At the corners of a machine fence, a post stands in a square socket on a floor plate. The joint between socket and plate needs stiffening on two opposite sides.

- Socket: 70 mm square, wall 4 mm, 110 mm tall, upright on the plate.
- Floor plate: 12 mm thick. On each side an anchor sits 88 mm from the socket's centre, with a head 24 mm across that a spanner must turn.
- The post drops in from above.
- Load: someone pushes the fence with 500 N at 1.1 m, so 550 N m at the floor.
- People walk past it in a hall with grinding dust.
- 200 a year.

Between the socket's face and the anchor's head there are 88 − 35 − 12 = 41 mm. The foot of the triangle is 36 mm long, which leaves 5 mm beside the head.

Height is free up to the socket's rim. At 90 mm it supports most of the socket's side and stays 20 mm under the rim, out of the post's way.

It is 5 mm S235, laser-cut, and welded to both neighbours. If one gusset took the whole 550 N m, levering about the socket's far wall 92 mm from the middle of its foot, it would carry 6.0 kN. Over the 28 × 5 mm of foot that the cut at the inner corner leaves, that averages 43 MPa, far below the 235 MPa at which the steel yields.

The two thin corners are cut off to 8 mm. A sharp point would burn away under the weld and catch ankles.

The third corner, where socket and plate meet, is cut off by 8 × 8 mm. Left square, it would ride on the socket's own weld, a bead of about 4 mm, and the gusset would not seat. The cut ends 4 mm beyond the bead, both along the plate and up the socket.

CAD program (FreeCAD, mm):

```python
"""Gusset, drawn lying flat: from the corner between socket and plate, x runs out along the plate and y up the socket."""

import FreeCAD as App
import Part
from FreeCAD import Vector

GUSSET = (36, 90, 5)


def plate(points, thickness):
    """A flat piece."""
    corners = [Vector(x, y, 0) for x, y in points]
    face = Part.Face(Part.makePolygon(corners + corners[:1]))
    return face.extrude(Vector(0, 0, thickness))


reach, height, sheet = GUSSET

# The inner corner is cut off, clear of the weld between socket and plate
result = plate([(8, 0), (reach, 0), (reach, 8), (8, height), (0, height), (0, 8)], sheet)
Part.show(result)
```
